- Holds a soft pouch cell down on the floor of a toy quadcopter's plastic body.
- Cell: 2.9 g, body 15 × 17 × 6 mm. Its long edges are rounded 1.8 mm and its ends 0.6 mm, so the flat underside measures 11.4 × 15.8 mm.
- Floor: level, with at least 12 × 17 mm flat under the cell.
- Height: 7.4 mm from the floor to the circuit board above. The cell may be 0.2 mm too thick and swells by up to 10%; it must not touch the board.
- Load: a fall from a table stops the craft at about 375 g.
- The repair desk must be able to lift the cell out. 200,000 a year.

Of the 7.4 mm, the cell takes 6, its tolerance 0.2 and its swelling 0.6, which leaves 0.6 mm. Double-sided foam tape of 0.5 mm fits that. It grips both faces by itself, gives a little under the pouch and can be peeled off for repair; glue would have to be cut.

I make it 11 × 15 mm, just inside the cell's flat underside, so no sticky edge is left under the rounded sides. The fall pulls with 0.0029 kg × 375 × 9.81 = 11 N. Over 164 mm² that is 0.07 MPa, a light load for such tape.

The corners have a 1 mm radius, so they don't lift as easily as sharp ones. A steel-rule die cuts the outline in one stroke.

CAD program (OpenSCAD, mm):

```openscad
// Cell pad.

$fn = 96;

// foam tape between the cell and the belly's floor
pad_w = 11;
pad_l = 15;
pad_t = 0.5;
pad_corner = 1;

module rectangle_rounded(w, l, r) {
    offset(r = r)
        square([w - 2 * r, l - 2 * r], center = true);
}

linear_extrude(height = pad_t)
    rectangle_rounded(pad_w, pad_l, pad_corner);
```
